Behind the robot's base is a hatch for the battery, and it needs a cover that also carries the charging socket and the main switch.

Work from the hatch's centre. The opening is 156 wide and 99 high, in a flat plastic face 180 wide that runs 61 mm down and 63 mm up from the centre. At each side a 4 mm radius joins it to the walls of its recess, which stand 188 apart. Threaded M3 inserts sit at ±84 across and ±44 up and down. The socket has an M20 thread and a nut 23 mm across flats. The switch snaps into a 23 mm hole and has a 26 mm bezel. Both are used daily by staff, who push and pull the plug with perhaps 50 N. The cover is wiped with a wet cloth, and dealers take it off to change the battery. We build 1,000 robots a year, with one cover each.

A flat plate is enough, since the face it lies on is flat. At 1,000 a year, laser-cutting 1.52 mm aluminium sheet needs no tool, while a moulded cover would. 5052 doesn't rust where the cloth leaves water, and white powder coat finishes it.

The plate is 178 × 116 mm. It overlaps the opening by 11 mm at the sides and 8.5 mm above and below, so a push on the plug is carried by the hatch's rim and not by the screws. It leaves 1 mm to the edge of the flat at each side, where the radius starts, and 5 mm to the wall. Four 3.4 mm holes meet the inserts.

Socket and switch sit side by side, 34.5 mm above the centre and 19 mm to either side of it. That leaves about 12 mm between nut and bezel. The socket's hole is 20.2 mm, the switch's 23 mm.

The part in CadQuery (millimetres):

```python
"""Service panel. The origin is the hatch's centre, on the face that the panel lies on; z points out of the robot, y down and, seen from behind the robot, x to the left."""

import cadquery as cq

SIDES = (1, -1)  # left, right
SHEET_16 = 1.52
CLEAR = {3: 3.4, 4: 4.5, 5: 5.5, 6: 6.6, 8: 9, 10: 10.5}  # ISO 273 clearance holes
PANEL_W, PANEL_H, PANEL_SCREWS = 178, 116, (168, 88)
PANEL_HOLE_X, PANEL_HOLE_UP = 19, 34.5
SOCKET_HOLE, SWITCH_HOLE = 20.2, 23  # GX20 socket, round rocker switch

panel = (
    cq.Workplane("XY")
    .rect(PANEL_W, PANEL_H)
    .extrude(SHEET_16)
    .edges("|Z")
    .fillet(5)
)
screw_holes = (
    cq.Workplane("XY")
    .rarray(*PANEL_SCREWS, 2, 2)
    .circle(CLEAR[3] / 2)
    .extrude(SHEET_16)
)
panel = panel.cut(screw_holes)
for s, d in zip(SIDES, (SOCKET_HOLE, SWITCH_HOLE)):
    panel = panel.cut(
        cq.Workplane("XY")
        .center(s * PANEL_HOLE_X, -PANEL_HOLE_UP)
        .circle(d / 2)
        .extrude(SHEET_16)
    )

result = panel
```
